Close the open end of a hand grip. The grip is a steel tube, 32 mm outside and 29 mm inside, wrapped in a plastic shell 46 mm in diameter that ends flush with the tube. Wires enter the tube from 26 mm inside the end, so nothing may reach that far. Palms rub over the end and sweat must stay out; the part is fitted once and never needs to come off. Each machine has two, which makes 40,000 a year.

Since it never comes off, glue can hold it, and the shape only has to locate it and give the glue some area. I mould it in ABS, like a stopper: a 46 mm disc, 3 mm thick, with a skirt that enters the tube.

The disc covers both the tube's end and the shell's, and its outer edge is rounded by 2 mm for the palm. The skirt is 14 mm deep, which leaves 12 mm before the first wire. It is 28.7 mm across at the disc and 28.4 at its tip, so it slips into the 29 mm bore with a thin gap for glue, and the taper serves as draft. It is hollow, with a wall of about 2 mm, so the disc has no thick lump behind it to sink.

The part in OpenSCAD (millimetres):

```openscad
// Grip cap.

$fn = 96;

BAR = [32, 1.5];
GRIP_R = 23;

bore = BAR[0] / 2 - BAR[1];

cap_h = 3;
rim_inset = 0.2;
fillet_r = 2;

// Centre of the rim fillet, tangent to the top and the sloped rim
rim_angle = atan(rim_inset / cap_h);
fillet_z = cap_h - fillet_r;
fillet_x = GRIP_R - fillet_r / cos(rim_angle) - fillet_z * tan(rim_angle);
fillet_steps = 24;

rotate_extrude()
    polygon(concat(
        [
            [0, 0],
            [bore - 2.2, 0],
            [bore - 2, -14],
            [bore - 0.3, -14],
            [bore - 0.15, 0],
            [GRIP_R, 0]
        ],
        [
            for (i = [0 : fillet_steps])
                let (a = rim_angle + (90 - rim_angle) * i / fillet_steps)
                [fillet_x + fillet_r * cos(a), fillet_z + fillet_r * sin(a)]
        ],
        [[0, cap_h]]
    ));
```
